At the drive end of a clean-room belt axis, a housing holds the driving pulley, 31 mm across its flanges and 24 wide. From the shaft's axis (x toward the body, z up) and the belt's mid-plane (y), one 28 x 8 bearing lies at y 21 to 29, stopped by a cap whose 28 mm nose enters from y 32; the other, at y −21 to −13, sits in a cover that meets the housing at y −22 (M4 at x ±26, z −28 and −3) and must be centred by it. The body's end block lies at x 35, with M4 at y ±17.5, z −20 and 4.5, and 4 mm dowels at y ±17.5, z −11.5; a transmission plate lies at y 32, with M5 at x ±24, z −28 and 14, a 4 mm dowel at x 0, z −26.5, and a 6 mm suction hole at x 22, z −7. The 20 mm belt leaves toward the body and pulls 1,640 N, while a second belt pulls 300 N down at y 59.5. Yearly need: 400.

Two bearings in separate pieces must end up in line, and that settles the shape. I mill the housing from 6061-T6 plate and bore a 34 mm chamber and the 28 mm bearing seat in one set-up. The cover's spigot fits the same chamber, so the second bearing follows the first.

The chamber leaves 1.5 mm round the flanges. A window 25 mm wide and 34 mm high lets both belt runs out toward the body.

The main belt puts 1,640 x 17 / 42 = 664 N on the housing's own bearing, and the overhung belt 300 x 76.5 / 42 = 546 N at right angles to it. Together that is 860 N, or 860 / (28 x 8) = 4 MPa on the seat, which aluminium carries easily. The threads are 10 mm deep, except that the cover's at x 26, z −3 opens into the window after 9.5 mm, and the screws enter them by 6.5 to 7.5 mm. The 6 mm suction hole runs from the plate's face into the window, so no separate pipe is needed.

The part in build123d (millimetres):

```python
"""Pulley housing. x = 0 is the shaft's axis and y = 0 the belt's mid-plane; z counts from the underside of the belt axis's base, so the shaft lies at z = 63."""

from build123d import *

PITCH = {3: 0.5, 4: 0.7, 5: 0.8, 6: 1, 8: 1.25}
DOWEL_TIGHT = 3.98
DOWEL_HOLE = 5.5
REAM_STOCK, REAM_SHORT = 0.2, 1  # the drill before a reamer is this much smaller, and goes this much deeper
LEAD_IN, SMALL_LEAD_IN = 0.5, 0.3
CAP_T = 5
RIM_Z = 81.5
TAPE_T = 1
STRIP_Z = RIM_Z + TAPE_T
SHAFT_X = -40
SHAFT_Z = 63
MAIN_FACE = 21
FLANGE_T = 1.5
MAIN_HALF = MAIN_FACE / 2 + FLANGE_T
PULLEY_GAP = 1  # beside each flange
HOUSING_L = 68
HOUSING_Y = 32
HOUSING_R = 10
HOUSING_X = (-CAP_T - HOUSING_L - SHAFT_X, -CAP_T - SHAFT_X)  # from the drive shaft
HOUSING_Z = (29, STRIP_Z)
SPLIT_Y = HOUSING_R - HOUSING_Y  # the bearing cover carries the rounded edge
CHAMBER_D, CHAMBER_Y = 34, MAIN_HALF + PULLEY_GAP
WINDOW_W, WINDOW_R = 25, 4.5
HOUSING_SCREWS = [(y, z) for y in (-17.5, 17.5) for z in (43, 67.5)]
HOUSING_DOWELS = [(-17.5, 51.5), (17.5, 51.5)]
LID_SCREWS = [(x, z) for x in (-26, 26) for z in (35, 60)]
PLATE_SCREWS = [(x, z) for x in (-24, 24) for z in (35, 77)]
PLATE_DOWEL = (0, 36.5)
HOUSING_THREAD = 10
CASE_VENT, CASE_VENT_D = (22, 56), 6  # the suction reaches the transmission through plate and housing
SHAFT_BEARING = (12, 28, 8, 17.1)
SHAFT_D, BEARING_D, BEARING_W = SHAFT_BEARING[:3]
PX = (1, 0, 0)
PY = (0, 1, 0)
NY = (0, -1, 0)
DOWN = (Align.CENTER, Align.CENTER, Align.MAX)
CUT = Mode.SUBTRACT


def facing(normal, points):
    """Places on a face that looks along the normal: holes go in there, and screws sit there."""
    return [Plane(point, z_dir=normal).location for point in points]


def across(y):
    """The plane at y, drawn in x and z. It looks toward -y."""
    return Plane.XZ.offset(-y)


def span(u0, u1, v0, v1, r=0, mode=Mode.ADD):
    """A rectangle between two pairs of sizes."""
    with Locations(((u0 + u1) / 2, (v0 + v1) / 2)):
        if r:
            RectangleRounded(abs(u1 - u0), abs(v1 - v0), r, mode=mode)
        else:
            Rectangle(abs(u1 - u0), abs(v1 - v0), mode=mode)


def drill_depth(d, thread):
    return thread + 3 * PITCH[d]


def hole(d, depth):
    Cylinder(d / 2, depth, align=DOWN, mode=CUT)


def tapped(d, thread):
    hole(d, thread)
    hole(d - PITCH[d], drill_depth(d, thread))


def lead_in(d, size=LEAD_IN):
    Cone(d / 2 - size, d / 2 + size, 2 * size, align=DOWN, mode=CUT)


def seat(d, depth, size=LEAD_IN):
    hole(d, depth)
    lead_in(d, size)


def pilot(d):
    return round(d - REAM_STOCK, 1)


def reamed(d, depth):
    seat(d, depth, SMALL_LEAD_IN)
    hole(pilot(d), depth + REAM_SHORT)


def belt_window():
    span(-WINDOW_W / 2, WINDOW_W / 2, SHAFT_Z - CHAMBER_D / 2, SHAFT_Z + CHAMBER_D / 2, WINDOW_R)


with BuildPart() as housing:
    with BuildSketch(across(HOUSING_Y)):
        span(*HOUSING_X, *HOUSING_Z)
    extrude(amount=HOUSING_Y - SPLIT_Y)
    with Locations(*facing(NY, [(0, SPLIT_Y, SHAFT_Z)])):
        seat(CHAMBER_D, CHAMBER_Y - SPLIT_Y)
    with Locations(*facing(NY, [(0, CHAMBER_Y, SHAFT_Z)]), *facing(PY, [(0, HOUSING_Y, SHAFT_Z)])):
        seat(BEARING_D, HOUSING_Y - CHAMBER_Y)
    with BuildSketch(Plane.YZ):
        belt_window()
    extrude(amount=HOUSING_X[1], mode=CUT)
    with Locations(*facing(PX, [(HOUSING_X[1], y, z) for y, z in HOUSING_SCREWS]), *facing(NY, [(x, SPLIT_Y, z) for x, z in LID_SCREWS])):
        tapped(4, HOUSING_THREAD)
    with Locations(*facing(PY, [(x, HOUSING_Y, z) for x, z in PLATE_SCREWS])):
        tapped(5, HOUSING_THREAD)
    with Locations(*facing(PX, [(HOUSING_X[1], y, z) for y, z in HOUSING_DOWELS]), *facing(PY, [(PLATE_DOWEL[0], HOUSING_Y, PLATE_DOWEL[1])])):
        reamed(DOWEL_TIGHT, DOWEL_HOLE)
    with Locations(*facing(PY, [(CASE_VENT[0], HOUSING_Y, CASE_VENT[1])])):
        hole(CASE_VENT_D, HOUSING_Y)

result = housing.part
```
